One pulley on the mower's engine has to drive both the rotor and a generator.

The engine gives 17.5 N m, 26 at its peak, at 3,600 rpm. Its shaft is 25.4 in diameter with a 6.35 key and projects 69 from a shoulder, with an M10 thread in its end. A 40 mm washer goes under that bolt.

From the shoulder, the generator's belt runs at 10 and the rotor's two belts at 45 and 60. All are SPA section, 12.7 wide at the top. The rotor belts drive a pulley of 120 datum diameter, which must turn at 3,000 rpm. When the clutch is out, two keeper pins make the slack rotor belts lift off the pulley; they slip on it each time the clutch takes hold. Dust is constant. We build 400 machines a year.

The speeds fix the size: 120 × 3,000 / 3,600 gives a datum diameter of 100, and an outside diameter of 105.5.

All three grooves are in one body, turned from continuous-cast iron bar. Iron suits belts that slip on it at every start, and bar needs no pattern. One clamping for bore and grooves keeps them concentric at 3,600 rpm.

The grooves are 14 deep at 34°, centred at 10, 45 and 60. The pair at 15 pitch leaves a 2.3 land between belts.

The body is 70 long, 1 more than the shaft. The end washer therefore bears on the pulley and clamps it against the shoulder, and no set screw is needed. The keyway is broached right through. At the peak the key carries 26 / 0.0127 = 2.0 kN. Above the keyway, 23 of iron remains under the grooves.

The part in FreeCAD (millimetres):

```python
"""Engine pulley. On the 1 inch shaft with its 1/4 inch key; the inner groove drives the generator."""

from math import radians, tan
import FreeCAD as App
import Part
from FreeCAD import Vector

CRANK_D = 25.4
CRANK_KEY = 6.35
BELT_W = 12.7
GROOVE_DEPTH = 14
GROOVE_ANGLE = 34
GROOVES = (10, 25)
PULLEY_W = 35
ENGINE_PULLEY_R = 52.75
MAIN_BELT_Y = 150
ENGINE_PULLEY_Y = 115


def groove(r, z):
    """The corners of a V groove in a rim of radius r, rising in z."""
    root = BELT_W / 2 - GROOVE_DEPTH * tan(radians(GROOVE_ANGLE / 2))
    return [(r, z - BELT_W / 2), (r - GROOVE_DEPTH, z - root), (r - GROOVE_DEPTH, z + root), (r, z + BELT_W / 2)]


ENGINE_PULLEY_L = MAIN_BELT_Y + PULLEY_W - ENGINE_PULLEY_Y
ENGINE_GROOVES = (GROOVES[0], *(MAIN_BELT_Y - ENGINE_PULLEY_Y + z for z in GROOVES))
CRANK_KEYWAY_TOP = CRANK_D / 2 + 3

r = ENGINE_PULLEY_R
bore = CRANK_D / 2
chamfer = 0.5
corners = [
    (bore, chamfer),
    (bore + chamfer, 0),
    (r - chamfer, 0),
    (r, chamfer),
    *[c for z in ENGINE_GROOVES for c in groove(r, z)],
    (r, ENGINE_PULLEY_L - chamfer),
    (r - chamfer, ENGINE_PULLEY_L),
    (bore + chamfer, ENGINE_PULLEY_L),
    (bore, ENGINE_PULLEY_L - chamfer),
]
points = [Vector(x, 0, z) for x, z in corners]
profile = Part.Face(Part.makePolygon(points + points[:1]))
pulley = profile.revolve(Vector(0, 0, 0), Vector(0, 0, 1), 360)
keyway = Part.makeBox(CRANK_KEYWAY_TOP, CRANK_KEY, ENGINE_PULLEY_L, Vector(0, -CRANK_KEY / 2, 0))

result = pulley.cut(keyway)
Part.show(result)
```
